We need the tipping lever that ends a robot's base rotation. Take the pivot axis as datum, with z up.

- Pivot: a fixed horizontal pin, 35.7 mm in diameter, with 26 mm between its shoulders.
- Buffers: one on each side, 50 mm across. Each face lies in a plane 35 mm from the pivot axis, leaning outward 20° from vertical. Its centre is 140 mm up that plane.
- Striker: a vertical 60 mm steel pin crosses overhead, with its lower end at z = 177. It tips the lever over and presses it on the far buffer. It must stop with its centre about 28 mm past the middle.
- Ceiling: rotating structure at z = 249.

A buffer crushes at 130 kN in a crash, and the lever must survive that. Dusty hall, 1,000 a year.

The lever is a flat tapered bar, so I cut it by laser from 25 mm plate, which leaves 1 mm of end play on the pin. A 35 mm radius round the pivot puts the flank on the buffer's plane. The tip has 18 mm radius at 224 mm, so the lever stands 242 mm high and passes 7 mm under the ceiling. Leaning, it still overlaps the striker by about 45 mm.

The striker's lower edge meets the flank about 183 mm out, so it pushes with 130 × 140 / 183 = 99 kN. At the buffer that bends the bar with 99 kN × 43 mm = 4.3 kN m. The section there is 25 × 49 mm, which gives about 430 MPa. Mild steel would stay bent, so the plate is wear steel of 450 HB, which also resists the striker's edge. The bore is reamed to 36 mm for an easy fit on the pin, and the piece is blackened.

CAD program (CadQuery, mm):

```python
"""Stop rocker, drawn lying flat: here z runs along the pivot axis, from one face of the plate, and the tip points to +x."""

import math
import cadquery as cq

ROCKER_T = 25
ROCKER_LENGTH = 224
ROCKER_HUB = 35
ROCKER_TIP = 18
ROCKER_BORE = 36


def polar(r, angle, x=0, y=0):
    return x + r * math.cos(math.radians(angle)), y + r * math.sin(math.radians(angle))


# direction from each centre to where the straight flanks touch its arc
normal = math.degrees(math.acos((ROCKER_HUB - ROCKER_TIP) / ROCKER_LENGTH))

rocker = (
    cq.Workplane("XY")
    .moveTo(*polar(ROCKER_HUB, normal))
    .threePointArc((-ROCKER_HUB, 0), polar(ROCKER_HUB, -normal))
    .lineTo(*polar(ROCKER_TIP, -normal, ROCKER_LENGTH))
    .threePointArc((ROCKER_LENGTH + ROCKER_TIP, 0), polar(ROCKER_TIP, normal, ROCKER_LENGTH))
    .close()
    .extrude(ROCKER_T)
    .faces(">Z")
    .workplane(origin=(0, 0, ROCKER_T))
    .hole(ROCKER_BORE)
)

result = rocker
```
